- Customers' welding fixtures are screwed to this piece, which turns on the headstock of a welding positioner.
- Datum: the turning axis and the front of the faceplate behind it.
- Faceplate: 380 mm across, with four M12 threads on 280 × 90 mm. Six screws with 25 mm collars stand proud on a 120 mm circle in its middle.
- Fixtures come on from the front with M16 screws. Their pattern is free, but a screw that is too long must not strike the pier.
- The pier's front is 12 mm behind the datum face, and its top is 240 mm below the axis. A 20 mm plate on that top begins 35 mm behind the datum face.
- Load: half of a 1,000 kg fixture, and 981 N m of torque with peaks of 3,000.
- The 400 A welding return passes from the fixture to the faceplate through it.
- 40 a year.

The piece is a flat adapter, so it is laser-cut from 20 mm S235 and tapped. It is zinc plated, since paint would block the welding current.

Four 15 mm holes take the M12 screws into the faceplate. They sit 147 mm from the axis, so at 45 kN each and a friction of 0.15 they hold 4 × 45 × 0.15 × 0.147 = 4.0 kN m, above the 3.0 kN m peak. Bare heads would not keep that force: an 18 mm head bears on only 78 mm² round a 15 mm hole, and 45 kN presses it in with 580 MPa, where S235 stands about 490. So each head lies on a hardened washer, 24 mm across and 2.5 mm thick, which spreads the force over 276 mm², at 163 MPa. The screws are M12 × 40, and reach 40 - 20 - 2.5 = 17.5 mm into the faceplate's threads. Heads and washers stand 14.5 mm out of the front, so a fixture must be relieved over them. A 150 mm hole clears the proud screws, whose collars reach 145 mm across.

The fixture's four M16 threads lie on 430 × 90 mm, a radius of 220 mm. Their centres swing 20 mm above the pier's top, so an overlong screw passes over its edge, as long as it stands out less than 35 mm behind. The threads use the full 20 mm of thickness.

The plate is 600 × 170 mm with 20 mm corners. Its ends swing below the pier's top, but in front of it, with the 12 mm gap.

The model, in build123d:

```python
"""Fixture bar."""

import math
from collections import namedtuple
from types import SimpleNamespace as Sizes
from build123d import *

PITCH = {2: 0.4, 2.5: 0.45, 3: 0.5, 4: 0.7, 5: 0.8, 6: 1, 8: 1.25, 10: 1.5, 12: 1.75, 16: 2}  # ISO metric coarse
CLEAR = {2: 2.4, 2.5: 2.9, 3: 3.4, 4: 4.5, 5: 5.5, 6: 6.6, 8: 9, 10: 11, 12: 13.5, 16: 18}  # clearance holes
STOCK = 3
LEAD_IN = 0.5
POCKET_CORNER = 5.5
UP = (0, 0, 1)
RIGHT = (1, 0, 0)
BACK = (0, 1, 0)
RV110 = Sizes(od=244, flange=22, pilot=210, pilot_h=10, body=204, case=50, out=160, face=55, rear=170, rear_h=30, pcd=226, bolt=10, bolts=8, out_pcd=120, out_bolt=12, outs=12, dowel=(10, 24), dowel_at=40, motor=60, ratio=129)
RV160 = Sizes(**{**vars(RV110), "outs": 6, "ratio": 201})  # the positioners' stronger unit, on the same mounting sizes
FACEPLATE = Sizes(d=380, thick=20, bar=(600, 150), tail_bar=(420, 160), screws=(280, 90), fixture=(430, 90), pins=260)
Holes = namedtuple("Holes", "name up points d depth thread sink pitch cone ream", defaults=(0, None, 0, 0, False))
Seat = namedtuple("Seat", "name up at d depth fit lead", defaults=(False, LEAD_IN))  # a pocket from `at` down, round or (wide, high); a fit has a lead-in
Facing = namedtuple("Facing", "name up at size")  # a flat face through `at`; a round one if size is a number


def plane(up, at=(0, 0, 0)):
    return Plane(origin=at, x_dir=BACK if abs(up[0]) > 0.9 else RIGHT, z_dir=up)


def corners(up, at, wide, high):
    return [plane(up, at).from_local_coords((u * wide / 2, v * high / 2, 0)) for u, v in ((1, 1), (-1, 1), (-1, -1), (1, -1))]


def rounded(points):
    """A face through corners (u, v) or (u, v, radius)."""
    face = Face(Wire.make_polygon([(p[0], p[1], 0) for p in points]))
    for p in points:
        if len(p) > 2:
            face = face.fillet_2d(p[2], [min(face.vertices(), key=lambda v: math.dist((v.X, v.Y), p[:2]))])
    return face if face.normal_at().Z > 0 else -face


def oblong(wide, high, radius, at=(0, 0)):
    return rounded([(at[0] + u * wide / 2, at[1] + v * high / 2, radius) for u, v in ((1, 1), (-1, 1), (-1, -1), (1, -1))])


def tapped(name, up, points, d, engaged):
    """Tapped two pitches past the screw's tip and drilled three further."""
    thread = engaged + 2 * PITCH[d]
    return Holes(name, up, points, d, thread + 3 * PITCH[d], thread)


def cutters(f):
    """What a feature takes away."""
    over = 2 * STOCK + 1
    if isinstance(f, Facing):
        outline = Face(Wire.make_circle(f.size / 2)) if isinstance(f.size, (int, float)) else Face.make_rect(*f.size)
        return [Solid.extrude(plane(f.up, f.at) * outline, Vector(f.up) * over)]
    if isinstance(f, Seat) and isinstance(f.d, tuple):
        return [Solid.extrude(plane(f.up, f.at).offset(-f.depth) * oblong(*f.d, POCKET_CORNER), Vector(f.up) * (f.depth + over))]
    if isinstance(f, Seat):
        r, c = f.d / 2, f.lead * f.fit
        points, places = [(0, -f.depth), (r, -f.depth), *[(r, -c), (r + c, 0)] * f.fit, (r + c, 0.01 if f.fit else over), (0, 0.01 if f.fit else over)], [f.at]
    else:
        r, core = f.d / 2, (f.d - (f.pitch or PITCH[f.d]) if f.thread else f.d) / 2
        points = [(0, -f.depth - core * math.tan(math.radians(20))), (core, -f.depth), *[(core, -f.thread), (r, -f.thread)] * bool(f.thread)]
        points += [(r, -f.sink[1]), (f.sink[0] / 2, -f.sink[1]), (f.sink[0] / 2, over), (0, over)] if f.sink else [*[(r, r - f.cone / 2)] * bool(f.cone), (max(r, f.cone / 2), 0.01), (0, 0.01)]
        places = f.points
    tool = Solid.revolve(Plane.XZ * rounded(points), 360, Axis.Z)
    return [plane(f.up, p) * tool for p in places]


def machine(features):
    for f in features:
        add(cutters(f), mode=Mode.SUBTRACT)


def holed(outline, *holes):
    """A flat outline with round holes (diameter, places) or other openings."""
    with BuildSketch() as flat:
        add(outline)
        for h in holes:
            if isinstance(h, tuple):
                with Locations([(Vector(p).X, Vector(p).Y) for p in h[1]]):
                    Circle(h[0] / 2, mode=Mode.SUBTRACT)
            else:
                add(h, mode=Mode.SUBTRACT)
    return flat.sketch.face()


def grid(wide, high, at=(0, 0, 0)):
    return corners(UP, at, wide, high)


BAR_SCREWS = grid(*FACEPLATE.screws, (0, 0, FACEPLATE.thick))  # M12 x 40, each with a hardened washer 24 x 2.5 under its head
FIXTURE_THREADS = [tapped("fixture threads", UP, grid(*FACEPLATE.fixture, (0, 0, FACEPLATE.thick)), 16, FACEPLATE.thick)]


def fixture_bar_face():
    long, wide = FACEPLATE.bar
    return holed(oblong(long, wide + 20, 20), (CLEAR[12] + 1.5, BAR_SCREWS), (RV160.out_pcd + 30, [(0, 0)]))


face = fixture_bar_face()
thick = FACEPLATE.thick
features = FIXTURE_THREADS

with BuildPart() as part:
    extrude(face, amount=thick, dir=UP)
    machine(features)

result = part.part
```
